One side of a robot's forked wrist: it joins the bend reducer's output to the wrist body. Datum: wrist centre, bend axis along y, tool toward −z.

- Reducer output: face y −106, pilot 100 × 3, eight M8 on 64 mm at 45° steps from 0°.
- The reducer's fixed case and the housing behind it are 160 across from y −39 to −68; the case goes on, 127 across, to −100, and the heads of its eight M8 screws, 157 across in all, stand out to −76. It must be shielded from dust.
- Wrist body: flat face at y −72, the end of a block that runs back to y −28 with its top at z −88; M10 threads 23 deep at x ±12 and ±37, z −102; two 10 mm dowels standing 12 mm out at x ±55, z −102.
- A torque arm, which keeps the gripper's rotary union from turning, mounts on the outer face, two M6 at x 0, z −54 and −74.
- Torque: 620 N m peak.
- Low weight matters, since the arm carries it at full reach. Make 300 a year.

Low weight and a deep cup shape lead to A356, investment cast. Only the joint faces, the skirt's rim, the pilot and the holes are milled.

The cheek is a round cup, 172 mm across, with a leg down to the wrist body. The cup's skirt reaches over the reducer to y −41. Its 163 mm bore clears the fixed case by 1.5 mm all round, and its wall is 4 mm, as it carries no load.

The torque passes through the floor, which leaves 12 mm under the M8 heads, and then through the leg, 48 mm thick and 132 wide at its foot. The M10 heads sit in pockets 15 mm deep, on 33 mm of metal.

If friction fails, the dowels hold alone: 620 / 0.11 = 5.6 kN each, about 72 MPa in shear. Their holes here are reamed 0.03 mm over size so that the cheek comes off again.

CAD program (FreeCAD, mm):

```python
"""Wrist cheek."""

import math
import FreeCAD as App
import Part
from FreeCAD import Vector

CENTRE = (0, 0)
WAX_STOCK = 1  # on the machined faces of investment castings
PRINT = 35  # how far a core stands out into the mould
DOWEL_PLAY = 0.03
LEAD_IN = 0.5
DRILL_POINT = 140
PITCH = {6: 1}  # ISO 261
CLEAR = {8: 9, 10: 11}  # ISO 273
WASHERS = {8: 16, 10: 20}  # ISO 7089: outside
BEND_WAVE = {"flange": 160, "output": 100, "output_face": 54, "output_circle": 64,
             "output_angles": range(0, 360, 45), "output_bolt": 8}  # levels count from the case's mounting face toward the output
BEND_FACE = -52
CUP_RADIUS, CUP_SKIRT, CUP_RIM, CUP_BACK, LEG_HALF, LEG_END, LEG_BOLTS = 86, -41, -72, -120, 66, -118, -102
LEG_SCREWS, LEG_DOWELS = (12, 37), 55  # to each side; friction alone holds 550 N m, and the dowels alone the bend's peak
TORQUE_SCREWS = [(0, -54), (0, -74)]
Y = Vector(0, 1, 0)


def sign(side):
    return 1 if side[0] == "+" else -1


def polar(radius, angle):
    return radius * math.cos(math.radians(angle)), radius * math.sin(math.radians(angle))


def rod(at, diameter, start, end):
    """A cylinder along y; at gives its x and z."""
    return Part.makeCylinder(diameter / 2, abs(end - start), Vector(at[0], min(start, end), at[1]), Y)


def blind(side, points, level, size, depth, pilot, pilot_depth):
    """Blind holes whose mouths lie at one level, each with its pilot drilled deeper."""
    inward = -sign(side)
    end = level + inward * pilot_depth
    tip = pilot / 2 / math.tan(math.radians(DRILL_POINT / 2))
    solids = []
    for at in points:
        solids += [rod(at, size, level - inward * 0.5, level + inward * depth),
                   rod(at, pilot, level, end),
                   Part.makeCone(pilot / 2, 0, tip, Vector(at[0], end, at[1]), Y * inward)]
    return solids


def clearance(points, level, screw, depth, sunk):
    """Through holes from the back, counterbored for a washer."""
    head = WASHERS[screw] + (1 if screw < 10 else 2)
    solids = []
    for at in points:
        solids += [rod(at, head, level - sunk, level), rod(at, CLEAR[screw], level - 0.5, level + depth + 1)]
    return solids


def tapped(side, points, level, screw, depth):
    pilot = round(screw - PITCH[screw] + 0.01, 1)
    return blind(side, points, level, screw, depth, pilot, depth + math.ceil(2 * PITCH[screw]))


def reamed(side, points, level, size, depth, spare=1.5):  # spare: drilled under a reamer's end
    return blind(side, points, level, size, depth, round(size - 0.2, 1), depth + spare)


LEG_POINTS = [(side * x, LEG_BOLTS) for side in (-1, 1) for x in LEG_SCREWS]
DOWEL_POINTS = [(side * LEG_DOWELS, LEG_BOLTS) for side in (-1, 1)]
CUP_SEAT = BEND_FACE - BEND_WAVE["output_face"]
CUP_BOLTS = clearance([polar(BEND_WAVE["output_circle"] / 2, angle) for angle in BEND_WAVE["output_angles"]],
                      CUP_BACK + 2, BEND_WAVE["output_bolt"], CUP_SEAT - CUP_BACK, sunk=3)
CUP_LEG_BOLTS = clearance(LEG_POINTS, CUP_RIM - 33, 10, 33, sunk=CUP_RIM - CUP_BACK - 32)
CUP_DOWELS = reamed("+Y", DOWEL_POINTS, CUP_RIM, 10 + DOWEL_PLAY, 13)
TORQUE_TAPS = tapped("-Y", TORQUE_SCREWS, CUP_BACK, 6, 12)


def wrist_cheek_plan():
    """The cup's disc and its leg, with rounded corners."""
    radius = 14
    top, foot = Vector(CUP_RADIUS - 4, CUP_BACK, -15), Vector(LEG_HALF, CUP_BACK, LEG_END)
    down = (foot - top).normalize()
    out = Vector(-down.z, 0, down.x)  # square to the leg's right flank
    reach = out.x * top.x + out.z * top.z
    level = Vector(0, CUP_BACK, 0)

    # the hollow between disc and flank
    far = CUP_RADIUS + radius
    hollow = out * (reach + radius) + down * math.sqrt(far ** 2 - (reach + radius) ** 2)
    toward = hollow * (1 / far)
    a = level + toward * CUP_RADIUS
    a_mid = level + hollow - (toward + out).normalize() * radius
    b = level + hollow - out * radius

    # the corner at the leg's end
    z = LEG_END + radius
    corner = Vector((reach - radius - out.z * z) / out.x, CUP_BACK, z)
    c = corner + out * radius
    c_mid = corner + (out + Vector(0, 0, -1)).normalize() * radius
    d = corner + Vector(0, 0, -radius)

    la, la_mid, lb, lc, lc_mid, ld = [Vector(-p.x, p.y, p.z) for p in (a, a_mid, b, c, c_mid, d)]
    outline = [Part.Arc(la, Vector(0, CUP_BACK, CUP_RADIUS), a),
               Part.Arc(a, a_mid, b),
               Part.LineSegment(b, c),
               Part.Arc(c, c_mid, d),
               Part.LineSegment(d, ld),
               Part.Arc(ld, lc_mid, lc),
               Part.LineSegment(lc, lb),
               Part.Arc(lb, la_mid, la)]
    return Part.Face(Part.Wire([curve.toShape() for curve in outline]))


def wrist_cheek_skin():
    skin = wrist_cheek_plan().extrude(Vector(0, CUP_RIM + WAX_STOCK - CUP_BACK, 0))
    skin = skin.makeFillet(8, [e for e in skin.Edges if e.CenterOfMass.y < CUP_BACK + 0.01])
    skirt = rod(CENTRE, 2 * CUP_RADIUS - 1, CUP_RIM, CUP_SKIRT)  # a skirt over the reducer
    return skin.fuse(skirt).removeSplitter()


def wrist_cheek_room():
    inside = BEND_WAVE["flange"] + 3
    floor = CUP_SEAT + 3
    room = rod(CENTRE, inside, floor, CUP_SKIRT + PRINT)
    return room.makeFillet(8, [e for e in room.Edges if e.CenterOfMass.y < floor + 0.01])


cheek = wrist_cheek_skin().cut(wrist_cheek_room())

# the shoulder round the cup
shoulder = rod(CENTRE, 276, CUP_RIM, CUP_RIM + 2 * WAX_STOCK).cut(
    rod(CENTRE, 2 * CUP_RADIUS + 1, CUP_RIM - 1, CUP_RIM + 2 * WAX_STOCK + 1))
cheek = cheek.cut(shoulder)

# the reducer's seat, with a lead-in
seat = BEND_WAVE["output"]
cheek = cheek.cut(rod(CENTRE, seat, CUP_SEAT, CUP_SEAT + 3))
cheek = cheek.cut(Part.makeCone(seat / 2 + LEAD_IN, seat / 2, LEAD_IN, Vector(0, CUP_SEAT + 3, 0), Vector(0, -1, 0)))

for tool in CUP_DOWELS + CUP_BOLTS + CUP_LEG_BOLTS + TORQUE_TAPS:
    cheek = cheek.cut(tool)

result = cheek.removeSplitter()
Part.show(result)
```
